One flat part joins everything on a training quadcopter. Datum: midpoint of the four rotor axes, x right, y rearward. Screws are M3.
- Motors at (±100, ±100): four screws on a 19 mm circle, in line with x and y, and an 8 mm centring hole.
- Guard posts, 6 mm: three per motor at radius 83.5 mm, evenly spaced, one toward the datum.
- Board stack 30.5 x 30.5 mm; battery tray 58 x 52 mm; cover (±29, 35) and (±28, -35).
- Camera bracket (±17, -160.3).
- Lead grommets, 8 mm hole, (±38.5, 0).
- 2.5 mm ties round a 32 mm wide transmitter at y = -42 and two 3.8 mm wires at y = 68.
- Propellers 152.4 mm, 8 N each, which must not touch a flat wall; landing, 95 N up at each motor.
- Room: 420 x 420 mm.
- 100 a year. The workshop keeps no carbon laminate.

Landing settles the metal. A motor sits 80.5 mm from the deck, so a spoke 13 mm wide and 3 mm thick, taken alone, sees 95 x 80.5 / 19.5 = 392 MPa. 6061-T6 yields at about 276 MPa; 7075-T6, at about 503 MPa, holds.

Each motor stands on a 30 mm pad with three spokes to a ring, 170 mm outside and 161 mm inside. The ring ties the spokes together, carries the guard posts and meets a wall before the blades do. Lugs of 5 mm radius leave 3.3 mm of metal round the outer post holes.

The inner spokes and rings run into a deck 102 mm wide. A 10 mm spine leads to the crossbar for the camera, whose ends join the front rings.

The plate is routed from 3 mm sheet in one set-up, holes first and outline last, then anodised. Window corners have radii of 5 and 8 mm, which a cutter follows easily and which ease the stress at the spokes' ends.

The model, in build123d:

```python
"""Main plate."""

import math
from build123d import *

SIDES = (1, -1)
M3_CLEAR = 3.4
PLATE_T = 3
ARM = 100
ROTORS = [("rear right", 1, 1, 225, -1, 19, 17), ("front right", 1, -1, 135, 1, 83, 4), ("front left", -1, -1, 45, -1, 66, 63), ("rear left", -1, 1, 315, 1, 25, 24)]
RING_R, RING_BORE_R, SPOKE_W, PAD_R = 85, 80.5, 13, 15
POST_R, LUG_R = 83.5, 5
WAIST, DECK_REAR, DECK_FRONT, SPINE_W = 102, 101.5, -81, 10
BAR_Y, BAR_W, DIAMOND = -160.3, 11.5, 21
BRACKET_PITCH = 34
MOTOR_PCD, MOTOR_RELIEF = 19, 8  # 19 mm motor foot, four M3
STACK = 30.5  # 30.5 mm flight stack, four M3
CANOPY_SCREWS, CANOPY_HOLE = [(29, 35), (-29, 35), (28, -35), (-28, -35)], 3.8
TRAY_SCREWS, SLOT_W = (58, 52), 3  # pitch along x and y
LEAD_TIE_Y, LEAD_TIE_X = 68, 4
LIGHT_HOLE = (38.5, 0)
LIGHT_HOLE_D = 8
VTX = (32, 22, 6)
VTX_Y = -42
TIE_W = 2.5


def round_corners(sketch, corners):
    """Fillets the corner nearest to each (x, y, radius), and its twin across the y axis."""
    for x, y, radius in corners:
        fillet([sketch.vertices().sort_by_distance((s * x, y, 0))[0] for s in (SIDES if x else (1,))], radius)


def at_radius(vertices, radius, centre=(0, 0)):
    return [v for v in vertices if abs(math.dist((v.X, v.Y), centre) - radius) < 0.01]


def ring_windows():
    """The three openings between a ring's spokes; the inner spoke lies along +x."""
    with BuildSketch(mode=Mode.PRIVATE) as windows:
        Circle(RING_BORE_R)
        Circle(PAD_R, mode=Mode.SUBTRACT)
        with PolarLocations(RING_R / 2, 3):
            Rectangle(RING_R, SPOKE_W, mode=Mode.SUBTRACT)
        fillet(at_radius(windows.vertices(), RING_BORE_R), 8)
        fillet(at_radius(windows.vertices(), PAD_R), 5)
    return windows.sketch


def ring_places():
    return [Location((sx * ARM, sy * ARM), inward) for _, sx, sy, inward, *_ in ROTORS]


def plate_outline():
    with BuildSketch(mode=Mode.PRIVATE) as ring:
        Circle(RING_R)
        with PolarLocations(POST_R, 2, 120, 240):
            Circle(LUG_R)
        fillet([v for v in at_radius(ring.vertices(), RING_R) if v.X < 0], LUG_R)
    with BuildSketch(mode=Mode.PRIVATE) as plan:
        with Locations(*ring_places()):
            add(ring.sketch)
        with Locations((0, (DECK_REAR + DECK_FRONT) / 2)):
            Rectangle(WAIST, DECK_REAR - DECK_FRONT)
        with Locations((0, BAR_Y)):
            Rectangle(WAIST, BAR_W)
            Rectangle(SPINE_W, -BAR_Y, align=(Align.CENTER, Align.MIN))
            RegularPolygon(DIAMOND, 4)
        round_corners(plan, [(WAIST / 2, 30, 10), (WAIST / 2, -30, 10), (15, DECK_REAR, 6), (17, DECK_FRONT, 7), (SPINE_W / 2, DECK_FRONT, 3), (SPINE_W / 2, -144, 6),
                             (35, BAR_Y + BAR_W / 2, 7.5), (15, BAR_Y + BAR_W / 2, 9), (46, BAR_Y - BAR_W / 2, 5), (15, BAR_Y - BAR_W / 2, 7), (0, BAR_Y - DIAMOND, 11)])
    return plan.sketch


def plate_screw_holes():
    rings = [place * hole for place in ring_places() for hole in (*PolarLocations(POST_R, 3).local_locations, *PolarLocations(MOTOR_PCD / 2, 4, 45).local_locations)]
    deck = [hole for pitches in ((STACK, STACK), TRAY_SCREWS) for hole in GridLocations(*pitches, 2, 2).local_locations]
    return [(h.position.X, h.position.Y) for h in (*rings, *deck)] + [(s * BRACKET_PITCH / 2, BAR_Y) for s in SIDES]


def plate_slots():
    """Middle and length of the slots for the ties of the transmitter and the battery lead."""
    return [(s * (x + SLOT_W / 2), y, TIE_W + SLOT_W + 1) for x, y in ((VTX[0] / 2, VTX_Y), (LEAD_TIE_X, LEAD_TIE_Y)) for s in SIDES]


with BuildPart() as plate:
    with BuildSketch():
        add(plate_outline())
        with Locations(*ring_places()):
            add(ring_windows(), mode=Mode.SUBTRACT)
            Circle(MOTOR_RELIEF / 2, mode=Mode.SUBTRACT)
        with Locations(*plate_screw_holes()):
            Circle(M3_CLEAR / 2, mode=Mode.SUBTRACT)
        with Locations(*CANOPY_SCREWS):
            Circle(CANOPY_HOLE / 2, mode=Mode.SUBTRACT)
        with Locations(*[(s * LIGHT_HOLE[0], LIGHT_HOLE[1]) for s in SIDES]):
            Circle(LIGHT_HOLE_D / 2, mode=Mode.SUBTRACT)
        for x, y, length in plate_slots():
            with Locations((x, y)):
                SlotOverall(length, SLOT_W, rotation=90, mode=Mode.SUBTRACT)
    extrude(amount=PLATE_T)

result = plate.part
```
